This gear sits on the motor that swings a robot arm about its upright axis. Measure from the shoulder of the motor shaft toward its tip.

The shaft is 35 mm in diameter and 60 long. Its key is 10 mm wide, lies from 16 to 56 and stands 3 mm proud. An M10 thread in the shaft's end takes a screw, with a washer 45 mm across and 4 thick. The mating wheel has 80 teeth of module 3, 20° pressure angle, and lies from 50 to 76 on a centre distance of 150 mm. The reducer's face is at 94, and washer and screw head must fit before it.

Motor and gear go in together through a 78 mm hole. The motor gives 35 N m continuously and 87 N m at peak, and turns at 3,520 rpm, reversing often, in grease. We build 1,000 arms a year, with one each.

A centre distance of 150 mm at module 3 with an 80-tooth wheel leaves 20 teeth, enough to avoid undercut. The tip diameter is 66 mm, which passes the 78 mm hole.

At 87 N m the tooth force is 87 / 0.030 = 2.9 kN. Over the wheel's 26 mm that is about 116 MPa at the tooth root, which suits case-hardened 16MnCr5. The pitch line runs at 11 m/s, so after hobbing and hardening the bore is ground, and then the flanks.

The wheel starts 50 mm from the shoulder, so a 50 mm hub, 46 long, carries the teeth out to it. The teeth are 30 mm wide and end flush with the wheel at 76. At its corners the keyway leaves 3.6 mm of wall in the hub and 4.9 mm under the tooth roots. The gear ends 16 mm beyond the shaft, so the washer pulls on the gear and clamps it against the shoulder.

CAD program (CadQuery, mm):

```python
"""S pinion."""

import math
import cadquery as cq

KEYWAY = {4: (2.5, 1.8, 4), 5: (3, 2.3, 5), 6: (3.5, 2.8, 6), 8: (4, 3.3, 7), 10: (5, 3.3, 8)}  # DIN 6885: depth in the shaft, depth in the hub, height
LEAD_IN = 0.5  # chamfer on seats, spigots and shaft ends
BACKLASH = 0.06  # off each tooth, in modules


def polar(radius, angle):
    return radius * math.cos(math.radians(angle)), radius * math.sin(math.radians(angle))


# A spur gear: its blank, the span of its teeth, and the width of its key.
# The teeth run at 10 to 17 m/s, so their flanks are ground to ISO 1328 grade 5 after hardening.
module, teeth = 3, 20
z0, z1 = 46, 76
bore, key, hub = 35, 10, 50


def flank(module, teeth, backlash, dedendum=1.25, addendum=1):
    """(radius, half angle of the tooth) from root to tip of a 20 degree involute."""
    pitch, pressure = module * teeth / 2, math.radians(20)
    base, root, tip = pitch * math.cos(pressure), pitch - dedendum * module, pitch + addendum * module

    def half(r):
        roll = math.acos(min(base / r, 1))
        return math.degrees((math.pi * module - 2 * backlash) / (4 * pitch) + math.tan(pressure) - pressure - math.tan(roll) + roll)
    return [(r, half(r)) for r in (root, base, 0.55 * base + 0.45 * tip, tip)]


def toothed(side, teeth):
    root, half = side[0]
    profile = cq.Workplane("XY", origin=(0, 0, z0)).moveTo(*polar(root, -half))
    for k in range(teeth):
        rising, falling = ([polar(r, k * 360 / teeth + s * a) for r, a in side] for s in (-1, 1))
        profile = (
            profile
            .lineTo(*rising[1])
            .threePointArc(rising[2], rising[3])
            .lineTo(*falling[3])
            .threePointArc(falling[2], falling[1])
            .lineTo(*falling[0])
            .lineTo(*polar(root, (k + 1) * 360 / teeth - half))
        )
    return profile.close()


wheel = toothed(flank(module, teeth, BACKLASH * module), teeth).extrude(z1 - z0)
wheel = wheel.union(cq.Workplane("XY").circle(hub / 2).extrude(z0))

r = bore / 2
bore_cut = (
    cq.Workplane("XZ")
    .polyline([
        (0, 0), (r + LEAD_IN, 0), (r, LEAD_IN),
        (r, z1 - LEAD_IN), (r + LEAD_IN, z1), (0, z1),
    ])
    .close()
    .revolve(360, (0, 0, 0), (0, 1, 0))
)
keyway = cq.Workplane("XY").box(r + KEYWAY[key][1], key, z1, centered=(False, True, False))

result = wheel.cut(bore_cut).cut(keyway)
```
